Everything a robot's balancing cylinder pulls ends up on this pin: 57 to 70 kN, always toward the arm, for the life of the machine. It stands out from the iron column on one side only. Zero is the face of the column's boss. Inward there's a 60 mm bore, 134 deep, which runs on as a 54 mm cored hole into the hollow column, so no air is trapped. Outward, the middle of a roller bearing lies at 55; it is 50 × 80 × 40, and its inner ring must sit against a stop on the column side and be held from outside by a cap, which may only touch the ring. The cylinder's eye swings round the bearing and leaves an opening of 72 on the column side. The pin must not turn or creep out. Hose water reaches it. Make it for 400 robots a year.

With 70 kN at 55 mm outside the boss, the bending moment is 3.85 kNm. A 60 mm shank then sees 3.85 × 10⁶ × 32 / (π × 60³) = 180 MPa, right at the edge of a press fit. That calls for tempered 42CrMo4 and no notch at that place. So the shank leaves the boss at its full size, without a step or groove.

The step down to the 50 mm journal comes only at the bearing, where the lever is 20 mm and the stress 115 MPa. Its shoulder is the stop for the inner ring. No wheel can grind a sharp corner there, and a crack could start in it. So the journal meets the shoulder in a radius of 0.4 mm, which stays clear of the ring's own 0.6 mm corner. The stress there peaks at about three and a half times 115, or 400 MPa, against a yield strength of 650.

The shank is ground 0.08 over size and pressed 130 mm deep, so friction keeps it from turning or creeping. A long taper on its first 3 mm starts it straight. The journal ends 0.5 short of the bearing's outer face, so the cap meets the ring and not the pin. An M16 thread, 28 deep, takes the cap's screw. Turned from bar, ground on both seats, then zinc plated.

CAD program (FreeCAD, mm):

```python
"""Rear pivot pin. Its shank leaves the boss without a step, at 180 MPa; the journal's shoulder sees 115 MPa.

z runs outward from the column's middle plane; the boss's face, the brief's zero, lies at z = 300."""

import FreeCAD as App
import Part
from FreeCAD import Vector


def tight(d):
    """A ground shank that is pressed into a hole of d."""
    return d + round(0.0014 * d, 2)


PITCH = {3: 0.5, 4: 0.7, 5: 0.8, 6: 1, 8: 1.25, 10: 1.5, 12: 1.75, 16: 2, 20: 2.5, 24: 3}
REAR_BOSS_OUT = 300
BALANCER_PLANE = 355
PIVOT_BEARING = (50, 80, 40)
REAR_PIN_D = 60
REAR_PIN_DEEP = 130
JOURNAL_CORNER = 0.4  # radius at the journal's shoulder; clears the bearing ring's own corner of 0.6


def tapped(d, top, deep):
    """A tapped hole about z, with its core drilled three pitches deeper than the thread."""
    core_deep = deep + 3 * PITCH[d]
    thread = Part.makeCylinder(d / 2, deep, Vector(0, 0, top - deep))
    core = Part.makeCylinder((d - PITCH[d]) / 2, core_deep, Vector(0, 0, top - core_deep))
    return [thread, core]


REAR_PIN_FOOT, REAR_PIN_SHOULDER, REAR_PIN_END = REAR_BOSS_OUT - REAR_PIN_DEEP, BALANCER_PLANE - PIVOT_BEARING[2] / 2, BALANCER_PLANE + PIVOT_BEARING[2] / 2

shank, journal, end = tight(REAR_PIN_D) / 2, PIVOT_BEARING[0] / 2 - 0.01, REAR_PIN_END - 0.5

pin = Part.makeCone(shank - 1, shank, 3, Vector(0, 0, REAR_PIN_FOOT)).multiFuse([
    Part.makeCylinder(shank, REAR_PIN_SHOULDER - REAR_PIN_FOOT - 3, Vector(0, 0, REAR_PIN_FOOT + 3)),
    Part.makeCylinder(journal, end - 1 - REAR_PIN_SHOULDER, Vector(0, 0, REAR_PIN_SHOULDER)),
    Part.makeCone(journal, journal - 1, 1, Vector(0, 0, end - 1)),
]).removeSplitter()

corner = [e for e in pin.Edges
          if isinstance(e.Curve, Part.Circle)
          and abs(e.Curve.Radius - journal) < 1e-3
          and abs(e.Curve.Center.z - REAR_PIN_SHOULDER) < 1e-3]
pin = pin.makeFillet(JOURNAL_CORNER, corner)

# cap screw
for tool in tapped(16, end, 28):
    pin = pin.cut(tool)

result = pin
Part.show(result)
```
